- Upper rear cover of a robot's cabinet, with the service door and the controls.
- Datum: middle of the rear face's lower edge, x across, z up (mm).
- Room: z 0 to 375. Cabinet outline 350 x 380, corners R12; it meets a front cover at half depth.
- Frame rails touch both flanks, with M4 nuts 160 forward of the rear face at z 20 and 339.
- An aluminium angle, 20 deep, 15 high, 2 thick and 296 long, is bonded across the inside of the rear face from z 4 up.
- Door: 236 x 196, R12 corners, centred at z 151. Hinge screws M4 at x 132, z 84, 108, 194 and 218. Behind them a 3 mm angle, z 71 to 231, is screwed to the frame's upright.
- Emergency stop: 22 barrel with a key lug at the top, to IEC 60947-5-1, at (0, 294). Three 19 barrels at x −132, z 264, 299 and 334.
- Warm air from a fan with a 1,250 mm² inlet leaves near the top.
- Load: a 200 N shove, and 50 N on the open door.
- 100 a year.

The door opening takes 240 of the 350 mm width, so what remains is a frame that needs its bent corners for stiffness. The cover is one U of 2 mm 5052-H32, laser cut flat and bent at 10 mm inside radius. Both flanks reach almost to half depth and are screwed to the rails near the top and bottom.

Under the door only a strip 51 mm high is left, with a section modulus of 34 mm³. Even with both ends held rigid, 200 N at its middle would bend it at 200 x 326 / 8 / 34 = 240 MPa, and 5052-H32 yields at about 190. The angle bonded behind it brings this down to about 65 MPa, even on free ends, so the cover mustn't go into use without it.

The opening is 240 x 200 mm with R14 corners, which leaves 2 mm round the door. The controls sit above it, where the sheet runs the full width.

The stop's 22.3 mm hole has a recess 3.2 mm wide for the key lug, so twisting the button to release it can't turn its body. The push buttons only get pressed, so plain 19.2 mm holes do.

Twelve slots of 60 x 4 mm near the top open about 2,800 mm², more than twice the fan's inlet. The hinge holes go straight through, so a bracket behind can take the door's load.

The model, in FreeCAD:

```python
"""Rear panel. The origin is the middle of the cabinet at the cover's lower edge, 190 forward of the rear face, and +y points to the rear.
The levels among the constants count from the floor, 321 below that edge."""

import math
import FreeCAD as App
import Part
from FreeCAD import Vector

UP = Vector(0, 0, 1)
CLEAR = {3: 3.4, 4: 4.5, 5: 5.5, 6: 6.6, 8: 9}
EDGE_BREAK = 0.3  # brushed on to the cut edges of large sheet pieces that a hand meets
CAB_W, CAB_R = 350, 12
CAB_L = 380  # depth
PLINTH_Z = 197
PLINTH_T = 12
BAND_H = 112
PANEL_H = 375
BAND_Z = PLINTH_Z + PLINTH_T
PANEL_Z = BAND_Z + BAND_H
SKIN_T = 2
SEAM = 0.5
PANEL_RAILS = (341, 660)
SKIN_SCREW_Y = 30
DOOR_W = 240
DOOR_H = 200
DOOR_R = 14
DOOR_Z = 472
DOOR_GAP = 2
HINGE_X = (DOOR_W - DOOR_GAP) / 2
HINGE_ZS = (DOOR_Z - 55, DOOR_Z + 55)
HINGE_HOLES = [(13, -12), (13, 12)]
BUTTON_X, BUTTON_ZS, BUTTON_HOLE = -132, {"call": 655, "reset": 620, "release": 585}, 19.2
STOP_Z, STOP_HOLE, STOP_KEYWAY, STOP_KEYED = 615, 22.3, 3.2, 24.1  # IEC 60947-5-1 D22, with its key recess
GRILLE_SLOT, GRILLE_PITCH = 4, 7
VENT_L, VENT_Z, VENT_ROWS, VENT_COLUMNS = 60, 660, 4, 3


def arc(x, y, r, start, end):
    """An arc in the XY plane, counterclockwise between two angles in degrees."""
    return Part.makeCircle(r, Vector(x, y, 0), UP, start, end)


def prism(edges, height):
    """A closed outline in the XY plane, extruded upwards."""
    return Part.Face(Part.Wire(edges)).extrude(UP * height)


def joined(arcs):
    """A closed outline of arcs with straight lines between them."""
    edges = []
    for a, b in zip(arcs, arcs[1:] + arcs[:1]):
        edges += [a, Part.makeLine(a.valueAt(a.LastParameter), b.valueAt(b.FirstParameter))]
    return edges


def rounded_block(width, length, r, height, y=0):
    """A block with rounded upright edges, centred on (0, y)."""
    u, v = width / 2 - r, length / 2 - r
    return prism(joined([
        arc(u, y + v, r, 0, 90),
        arc(-u, y + v, r, 90, 180),
        arc(-u, y - v, r, 180, 270),
        arc(u, y - v, r, 270, 360),
    ]), height)


def slot(x, y):
    """One slot of the grille."""
    r = GRILLE_SLOT / 2
    u = VENT_L / 2 - r
    return prism(joined([arc(x + u, y, r, -90, 90), arc(x - u, y, r, 90, 270)]), SKIN_T)


def keyed_hole(y):
    """The hole of the stop button with its key recess at the top."""
    r = STOP_HOLE / 2
    half = math.degrees(math.asin(STOP_KEYWAY / 2 / r))
    rim = arc(0, y, r, 90 + half, 450 - half)
    top = y + STOP_KEYED - r
    key = Part.makePolygon([
        rim.valueAt(rim.LastParameter),
        Vector(STOP_KEYWAY / 2, top, 0),
        Vector(-STOP_KEYWAY / 2, top, 0),
        rim.valueAt(rim.FirstParameter),
    ])
    return prism([rim] + key.Edges, SKIN_T)


def hinge_screws(side):
    """Screws of the leaves on the panel (side 1) or the door, as x and z."""
    return [(HINGE_X + side * x, z + y) for z in HINGE_ZS for x, y in HINGE_HOLES]


# the rear half of the cover
panel = rounded_block(CAB_W, CAB_L, CAB_R, PANEL_H)
panel = panel.cut(rounded_block(CAB_W - 2 * SKIN_T, CAB_L - 2 * SKIN_T, CAB_R - SKIN_T, PANEL_H))
panel = panel.cut(Part.makeBox(CAB_W, (CAB_L + SEAM) / 2, PANEL_H, Vector(-CAB_W / 2, -CAB_L / 2, 0)))

# screws in the flanks
for z in PANEL_RAILS:
    panel = panel.cut(Part.makeCylinder(CLEAR[4] / 2, CAB_W, Vector(CAB_W / 2, SKIN_SCREW_Y, z - PANEL_Z), Vector(-1, 0, 0)))

# openings in the rear face, drawn with the product's x and z
openings = [rounded_block(DOOR_W, DOOR_H, DOOR_R, SKIN_T, DOOR_Z), keyed_hole(STOP_Z)]
for i in range(VENT_COLUMNS):  # the fan's air leaves here
    for j in range(VENT_ROWS):
        openings.append(slot((i - (VENT_COLUMNS - 1) / 2) * (VENT_L + 10), VENT_Z + (j - (VENT_ROWS - 1) / 2) * GRILLE_PITCH))
for points, d in ((hinge_screws(1), CLEAR[4]), ([(BUTTON_X, z) for z in BUTTON_ZS.values()], BUTTON_HOLE)):
    for x, z in points:
        openings.append(Part.makeCylinder(d / 2, SKIN_T, Vector(x, z, 0)))
openings = Part.makeCompound(openings)
openings.Placement = App.Placement(Vector(0, CAB_L / 2, -PANEL_Z), App.Rotation(Vector(1, 0, 0), 90))
panel = panel.cut(openings).Solids[0]

# break the cut edges of both sides
borders = []
for e in panel.Edges:
    if len(e.Vertexes) < 2:  # round holes are drawn plain
        continue
    across = abs(e.Length - SKIN_T) < 1e-3  # through the sheet's thickness
    bend = abs(e.Length - PANEL_H) < 1e-3 and e.CenterOfMass.y > CAB_L / 4  # where a bend begins
    if not across and not bend:
        borders.append(e)

result = panel.makeChamfer(EDGE_BREAK, borders)
Part.show(result)
```
